This link of a robot's wrist joins two bought reducers whose axes, J4 and J5, cross at right angles; that crossing is the datum. The J4 reducer's face lies 202 mm behind it, with twelve M10 threads on a 155 mm circle and a grease outlet 49 mm off the axis. J5's lies 62 mm to the right, with an 80 mm spigot and fourteen M8 threads on a 122 mm circle. Two 80 × 16 mm bearings sit on J4 at 80 and 150 mm. On the left a 55 mm bearing cartridge sits from 38 to 55 mm. Gears inside sweep a 35 mm radius about both axes. The yoke around it has faces 58 mm left and 65 mm right; its bridge, 64 mm thick and 100 mm from J5, swings 125° either way. Peak torque is 2,300 N m about either axis, with 165 kg carried. 2,000 are needed a year.

The body is a tube and a crosswise hub that share one gear room, so I cast it in ductile iron round one core of about 37 mm radius.

The neck is 94 mm thick round the 80 mm bearing bore. Bending stress peaks nearer the datum: 2,380 N m gives 68 MPa. There the neck is only 88 mm thick: at full swing the bridge's edge comes within 50 mm of the neck's axis, and the slimmer neck passes it at nearly 5 mm.

The hub measures 117 mm between its machined faces and leaves 3 mm to the yoke on each side. A 176 mm disc carries the J5 reducer, centred in an 80 mm seat, and a 52 mm wide web ties it to the neck. The rear flange is 180 mm across, with sunk seats for its screws.

Two drillings lead J4's grease from the reducer's face to a plug on the flange's rim.

The part in CadQuery (millimetres):

```python
"""Wrist body."""

import math
import cadquery as cq

DRAFT = 1.5
LEAD_IN = 0.5
PLAY = 0.04
TIGHT = 0.01


def along_x(x, way=1):
    return cq.Plane(origin=(x, 0, 0), xDir=(0, 1, 0), normal=(way, 0, 0))


def along_y(y, way=-1):
    return cq.Plane(origin=(0, y, 0), xDir=(1, 0, 0), normal=(0, way, 0))


def polar(radius, angle):
    return radius * math.cos(math.radians(angle)), radius * math.sin(math.radians(angle))


def ring(circle, count):
    return [polar(circle / 2, 360 * k / count) for k in range(count)]


WRIST_FLANGE_X = 202
NECK_R, WRIST_FLANGE_R, WRIST_FLANGE_BACK, WRIST_ROOM_R = 47, 90, 180, 36.5
DISC_R, DISC_IN, J5_Y, HUB_LEFT = 88, 45, 62, -55
WRIST_WEB, WRIST_WEB_WIDTH = [(36, 34), (140, 34), (72, 56), (36, 56)], 52  # ties the disc to the neck
J4_CARRIER_FACE = along_x(WRIST_FLANGE_X)
J5_FACE = along_y(J5_Y, way=1)
NECK_BEARING_D, NECK_BEARING_X = 80, 80
HUB_PILOT, PILOT_DEPTH = 80, 4  # centres each wrist reducer's carrier
MITRE_ROOM = 50
CARTRIDGE_D = 55
CARTRIDGE_SEAT = 38
OUTLET_R, OUTLET_ANGLE, OUTLET_D = 49, 15, 8


def outline(points):
    """A polygon; a third number rounds that corner."""
    sketch = cq.Sketch().polygon([p[:2] for p in (*points, points[0])])
    for u, v, radius in (p for p in points if len(p) > 2):
        sketch = sketch.vertices(cq.NearestToPointSelector((u, v, 0))).fillet(radius).reset()
    return sketch


def spin(profile, plane):
    """Revolves (radius, z) points about the plane's z."""
    section = cq.Plane(origin=plane.origin, xDir=plane.xDir, normal=plane.yDir * -1)
    return cq.Workplane(section).placeSketch(outline(profile)).revolve(360, (0, 0, 0), (0, 1, 0))


def disc(d, plane, height):
    return cq.Workplane(plane).circle(d / 2).extrude(height)


def seat(face, d, depth):
    """A bored seat under a face, with its lead-in."""
    return spin([(0, -depth), (d / 2, -depth), (d / 2, -LEAD_IN), (d / 2 + LEAD_IN, 0), (0, 0)], face)


def drill(at, along, d, depth):
    """A drilling with its 118 degree point."""
    point = d / 2 / math.tan(math.radians(59))
    return spin([(0, 0), (d / 2, 0), (d / 2, depth), (0, depth + point)], cq.Plane(origin=at, normal=along))


def bolt_holes(face, spots, clear, sink, grip, top):
    """Clearance holes across a joint face, whose z points to the heads. These bear at grip, sunk from top."""
    sinks = cq.Workplane(face).workplane(offset=top).pushPoints(spots).circle(sink / 2).extrude(grip - top)
    holes = cq.Workplane(face).workplane(offset=grip).pushPoints(spots).circle(clear / 2).extrude(-grip - 1)
    return sinks.union(holes)


def wrist_skin():
    skin = spin([(0, 0), (NECK_R - 3, 0), (NECK_R - 3, 50), (NECK_R, 72), (NECK_R, WRIST_FLANGE_BACK - 2, 14), (WRIST_FLANGE_R, WRIST_FLANGE_BACK + 1, 3), (WRIST_FLANGE_R, WRIST_FLANGE_X + 2), (0, WRIST_FLANGE_X + 7)], along_x(0))
    skin = skin.union(spin([(0, HUB_LEFT - 5), (NECK_R + 1, HUB_LEFT - 2), (NECK_R + 1, DISC_IN - 1, 4), (DISC_R, DISC_IN + 2, 3), (DISC_R, J5_Y + 2), (0, J5_Y + 7)], along_y(0, way=1)))
    web = cq.Workplane("XY").polyline(WRIST_WEB).close().extrude(WRIST_WEB_WIDTH / 2, taper=DRAFT)
    for way, half in ((1, web), (-1, web.mirror("XY"))):

        def is_root(edge):
            # the web's own sloping edge stays sharp
            c = edge.Center()
            return abs(c.z - way * WRIST_WEB_WIDTH / 2) < 1e-4 and not (c.x > DISC_R and c.y > 42)

        skin = skin.union(half).edges().filter(is_root).fillet(3)
    return skin


def wrist_core():
    neck = spin([(0, 0), (WRIST_ROOM_R, 0), (WRIST_ROOM_R, WRIST_FLANGE_X + 50), (0, WRIST_FLANGE_X + 56)], along_x(0))
    hub = spin([(0, -32), (WRIST_ROOM_R + 1, -32, 10), (WRIST_ROOM_R + 1, J5_Y + 50), (0, J5_Y + 56)], along_y(0, way=1))
    return neck.union(hub)


body = (
    wrist_skin()
    .cut(wrist_core())
    .cut(disc(200, J4_CARRIER_FACE, 10))
    .cut(seat(J4_CARRIER_FACE, NECK_BEARING_D - TIGHT, WRIST_FLANGE_X - NECK_BEARING_X))
    .cut(disc(190, J5_FACE, 10))
    .cut(seat(J5_FACE, HUB_PILOT, PILOT_DEPTH + 1))
    .cut(disc(110, along_y(HUB_LEFT), 10))
    .cut(disc(MITRE_ROOM, along_y(HUB_LEFT), -26))
    .cut(seat(along_y(HUB_LEFT), CARTRIDGE_D - PLAY, -HUB_LEFT - CARTRIDGE_SEAT))
)

# M10 screws in the flange, M8 screws in the disc
J5_SPOTS = [polar(61, way * angle) for way in (1, -1) for angle in (59, 74, 89, 104, 142.5, 157.5, 172.5)]
body = body.cut(bolt_holes(along_x(WRIST_FLANGE_X, way=-1), ring(155, 12), 11, 17.5, 11, 24))
body = body.cut(bolt_holes(along_y(J5_Y), J5_SPOTS, 9, 14.5, 8, 18))

# zero marks
body = body.cut(drill((WRIST_FLANGE_X - 5, WRIST_FLANGE_R, 0), (0, -1, 0), 4, 2))
body = body.cut(drill((0, J5_Y - 7, -DISC_R), (0, 0, 1), 4, 2))

# two drillings, from where the grease leaves the carrier's face to the M10 outlet plug
out_y, out_z = polar(1, OUTLET_ANGLE)
plug_r = WRIST_FLANGE_R + 1
plug_at, inward = (WRIST_FLANGE_X - 10, plug_r * out_y, plug_r * out_z), (0, -out_y, -out_z)
body = body.cut(drill(plug_at, inward, 8.5, plug_r - OUTLET_R))
body = body.cut(disc(10, cq.Plane(origin=plug_at, normal=inward), 13))
body = body.cut(drill((WRIST_FLANGE_X, OUTLET_R * out_y, OUTLET_R * out_z), (-1, 0, 0), OUTLET_D, 10))

result = body
```
